A 190 kg tracked mower will sooner or later be driven into a post. This part takes the knock at its tail, ahead of the tracks.

Measure from the chassis's tail edge (x = 0, positive outward), the floor and the machine's mid-plane.

- A 4 mm tail plate ends at x = 0, between heights 186 and 190 mm.
- The cage's two feet are bolted on top of the tail plate, flush with x = 0, from 263 to 329 mm either side of the mid-plane.
- The two side plates stand 330 to 334 mm from the mid-plane. Each has a tongue that reaches out to x = 37, with its top at height 184.
- The tracks' outer edges are 480 mm out, and their tail ends reach x = −59 at most. Cover most of their width, and stay within 1,000 mm overall.
- To let the tracks meet a 45° bank first, stay above the line: height = 134 + x.
- Worst steady load: both tracks push at full pull, 2,600 N, with the post at one end of the part.
- Worst knock: the same post, met at full speed, 0.9 m/s. The part must not be driven into a track.

Outdoor use; 300 a year.

Resting on the tongues at height 184, the part may reach 184 − 134 = 50 mm outward before its lower corner meets the bank line. A 50 × 30 × 2 hollow section laid flat uses exactly that depth, and its rounded corner stays just clear.

The length is 940 mm, so each end overhangs its side plate by 470 − 334 = 136 mm. A push of 2,600 N there makes 354 N m. With the 50 mm side in the direction of the push, the stress is about 90 MPa, well below the 235 MPa yield of S235.

A knock at full speed is worse, and leaves the end bent. It brings 190 × 0.9² / 2 = 77 J, and the tube yields at about 2,600 × 235 / 90 = 6,800 N. With the tracks still pushing, the end gives way by up to 77 / (6,800 − 2,600) = 0.018 m, or 18 mm. The tracks lie at least 59 mm behind it, so they stay untouched.

The tube is sawn square and needs no other work. It is welded to the tail plate's edge and to the tongues. The bead on top of the plate leaves out the cage's feet, so that they sit flat. The ends stay open for standard plugs.

The part in CadQuery (millimetres):

```python
"""Bumper.

The tube runs along z, with its middle at the origin; x points outward and y up.
On the machine the origin lies 25 outward of the tail edge, at height 199, on the mid-plane.
"""

import cadquery as cq

BUMPER, BUMPER_HALF = (50, 30, 2), 470


def box_section(w, h, wall):
    """Hollow section, outside corners of 1.5 walls."""
    outer = cq.Sketch().rect(w, h).vertices().fillet(1.5 * wall).reset()
    inner = cq.Sketch().rect(w - 2 * wall, h - 2 * wall).vertices().fillet(0.5 * wall).reset()
    return outer.face(inner, mode="s")


def make_bumper():
    return cq.Workplane("XY").placeSketch(box_section(*BUMPER)).extrude(BUMPER_HALF, both=True)


result = make_bumper()
```
